A milled belt housing needs a dust seal on each of its two faces. Coordinates in mm from the middle of its opening.

- The opening is 94 x 244. Round bosses cut into it: radius 7 at (±46, ±121), (±46, 0) and (0, ±121); radius 9 at (46, 31) and (-46, -31). Where boss meets wall, the corner is blended with R8.5.
- Round the opening runs a rebate, 3.3 wide and 2 deep, which follows every boss.
- A flat metal face closes on the housing, metal to metal, with screws outside the rebate.
- It keeps out talc and rubber dust at 15 to 30 °C; there is no pressure.
- The cover comes off for belt checks, and the seal must stay in place.
- 80 a year.

The closing faces meet metal to metal, so the rebate's depth alone sets the squeeze. Foam 3 mm thick in a 2 mm rebate is pressed by a third, enough to follow milled faces without pushing the cover away.

The gasket is one closed ring, because joints at ten bosses would be ten leaks. Its inner edge follows the opening exactly. Its outer edge runs 3 mm outside, so 0.3 mm of the rebate stays free and the foam drops in without buckling.

Closed-cell foam keeps fine talc from working through. A self-adhesive back holds it to the housing when the cover is off.

80 a year don't pay for a cutting die with this winding outline. A laser cuts it from sheet. The outline doesn't match when turned over, so half the rings are cut with the adhesive side up.

The model, in OpenSCAD:

```openscad
// Cover gasket. The middle of the housing's opening lies at x = 0, y = 72.

$fn = 96;

HOUSING_W = 104;
HOUSING_H = 254;
HOUSING_Y = 72;
HOUSING_WALL = 5;
GASKET_T = 3;
GASKET_W = 3;
BOSS_INSET = 6;
BOSS_R = 7;
BOSS_BLEND = 8.5;
BOSS_X = HOUSING_W / 2 - BOSS_INSET;
BOSS_Y = HOUSING_H / 2 - BOSS_INSET;
COVER_SCREWS = [for (x = [-BOSS_X, BOSS_X], y = [-BOSS_Y, 0, BOSS_Y]) [x, HOUSING_Y + y]];
HOUSING_DOWELS = [[0, HOUSING_Y - BOSS_Y], [0, HOUSING_Y + BOSS_Y]];
HOUSING_SCREWS = [for (side = [-1, 1]) [side * BOSS_X, HOUSING_Y + side * 31]];  // they keep the housing on while its cover is off
HOUSING_BOSS_R = 9;

module housing_room() {
    offset(r = BOSS_BLEND) offset(delta = -BOSS_BLEND)
        difference() {
            translate([0, HOUSING_Y])
                square([HOUSING_W - 2 * HOUSING_WALL, HOUSING_H - 2 * HOUSING_WALL], center = true);
            for (p = concat(COVER_SCREWS, HOUSING_DOWELS))
                translate(p) circle(BOSS_R);
            for (p = HOUSING_SCREWS)
                translate(p) circle(HOUSING_BOSS_R);
        }
}

module round_the_room(by) {
    offset(delta = by) housing_room();
}

linear_extrude(GASKET_T)
    difference() {
        round_the_room(GASKET_W);
        housing_room();
    }
```
